A robot arm must lift whole off its base by slackening as little as possible, yet stand firm under a tilting moment of 74 N·m; this part is its foot, 30 a year. Heights count from the foot's seat, on the arm's axis: the seat is a recess 78.1 mm wide and 2 mm deep, with screw heads up to 3 mm high at 45 mm radius, a 6 mm dowel 32 mm behind, and a fixed stub 16 mm tall whose 39.4 mm neck widens at 45 degrees from 8.5 mm up to 48 mm. On top, at 42.5 mm, sits a column 91 mm across with an 85.1 mm register, six M3 screws on a 76 mm circle and a 3 mm dowel at 38.5 mm to the right; inside, a 68 mm board needs four M3 threads on a 58 mm circle, and on the left a cover 47 mm wide that ends 36 mm up snaps on by two pegs, 28 mm up and 14 mm off centre.

The stub's flank invites a wedge. Two M8 screws with cone points come in from left and right at 8 mm height, bear under the 45 degree flank and draw the foot down. At 74 N·m the foot tips most easily to the left, where the cover's flat ends its seat 36.5 mm from the axis; that asks 2.0 kN, about 1 kN from each screw. Slackening the two frees the arm.

I turn the foot from aluminium 6061, 91 mm across like the column. Its 78 mm spigot is 3.2 mm high, so the wider body passes 0.2 mm over the screw heads. The floor round the stub is 18 mm thick, 2 mm more than the stub's height, and carries the board. Above it a 70 mm bore clears the board's edge.

A milled flat on the left, 36.5 mm from the axis, seats the cover over one screw. It thins the wall to 1.5 mm at the middle, the weakest spot, but that screw keeps 12 mm of thread. The outside is painted.

The part in OpenSCAD (millimetres):

```openscad
// Arm foot.

$fn = 96;
eps = 0.01;

PITCH = 0.5;  // M3
TAP_DRILL = 2.5;  // M3
PRESS = 0.02;
SLIP = 0.03;
THICK = 9.53;
FRAME_TOP = 205;
PLATE_TOP = FRAME_TOP + THICK;
ARM_FOOT_Z = PLATE_TOP - 2;
FOOT_TOP = 255;
FOOT_SPIGOT = 78;
FOOT_GAP = 1.2;
FOOT_BORE = 70;
FOOT_FLOOR = 18;
COLUMN_SCREW_R = 38;
FOOT_DOWEL = [0, 32];
COLUMN_DOWEL = [38.5, 0];
STUB_D = 48;
LOCK_Z = 8;
HATCH_W = 48;
HATCH_TOP = 249;
HATCH_FLOOR = 36.5;
HATCH_PEGS = [-14, 14];
CONTROLLER_SCREW_R = 29;

FOOT_H = FOOT_TOP - ARM_FOOT_Z;
FOOT_RIM = PLATE_TOP + FOOT_GAP - ARM_FOOT_Z;
HATCH_PEG_Z = 28;

r = 45.5;
socket = STUB_D / 2 + 0.3;

function toward(a, b, d) = a + d * (b - a) / norm(b - a);
function xy(p) = [p[0], p[1]];

// Half section for a revolve about z: [radius, z, chamfer]
module profile(points) {
    n = len(points);
    polygon([
        for (i = [0 : n - 1])
            let (at = xy(points[i]), c = points[i][2],
                 before = xy(points[(i + n - 1) % n]), after = xy(points[(i + 1) % n]))
            for (p = c > 0 ? [toward(at, before, c), toward(at, after, c)] : [at]) p
    ]);
}

module ring_of(r, count, start = 0) {
    for (k = [0 : count - 1])
        rotate([0, 0, start + 360 * k / count]) translate([r, 0, 0]) children();
}

// A hole along -z: steps of [radius, depth]; point: it ends in the drill's cone
module hole(steps, point = false) {
    last = steps[len(steps) - 1];
    rotate_extrude()
        polygon(concat(
            [[0, eps], [steps[0][0], eps]],
            [for (s = steps) [s[0], -s[1]]],
            [[0, -last[1] - (point ? 0.6 * last[0] : 0)]]
        ));
}

module drilled(d, depth, point = false) {
    hole([[d / 2, 0], [d / 2, depth]], point);
}

// M3 thread to depth; the tap drill runs on two pitches further
module tapped(depth) {
    core = TAP_DRILL / 2;
    hole([[3 / 2, 0], [3 / 2, depth], [core, depth], [core, depth + 2 * PITCH]], true);
}

// Open at the bottom, rounded at the top
module hatch_outline() {
    top = HATCH_TOP - ARM_FOOT_Z;
    hull() {
        translate([-HATCH_W / 2, -1]) square([HATCH_W, 2]);
        for (x = [5 - HATCH_W / 2, HATCH_W / 2 - 5])
            translate([x, top - 5]) circle(5);
    }
}

difference() {
    rotate_extrude($fn = 288)
        profile([
            [FOOT_SPIGOT / 2, 0, 0.5], [FOOT_SPIGOT / 2, FOOT_RIM, 0],
            [r, FOOT_RIM, 0.3], [r, FOOT_H, 0.4],
            [r - 3, FOOT_H, 0], [r - 3, FOOT_H + 1.5, 0.3],
            [FOOT_BORE / 2, FOOT_H + 1.5, 0.3], [FOOT_BORE / 2, FOOT_FLOOR, 0],
            [socket, FOOT_FLOOR, 0], [socket, 0, 1]
        ]);

    // from right and left; the left one lies behind the cover
    translate([0, 0, LOCK_Z])
        ring_of(r, 2) rotate([0, 90, 0]) drilled(8, r - socket + 1);

    translate([-HATCH_FLOOR, 0, 0])
        rotate([90, 0, -90]) linear_extrude(10) hatch_outline();
    for (y = HATCH_PEGS)
        translate([-HATCH_FLOOR, y, HATCH_PEG_Z])
            rotate([0, -90, 0]) hole([[2.5, 0], [2, 0.5], [2, 8]]);

    translate(FOOT_DOWEL) rotate([180, 0, 0]) drilled(6 + SLIP, 7, true);
    translate([COLUMN_DOWEL[0], COLUMN_DOWEL[1], FOOT_H + 1.5]) drilled(3 - PRESS, 7, true);
    translate([0, 0, FOOT_H + 1.5]) ring_of(COLUMN_SCREW_R, 6, 30) tapped(6);
    translate([0, 0, FOOT_FLOOR]) ring_of(CONTROLLER_SCREW_R, 4, 45) tapped(7);
}
```
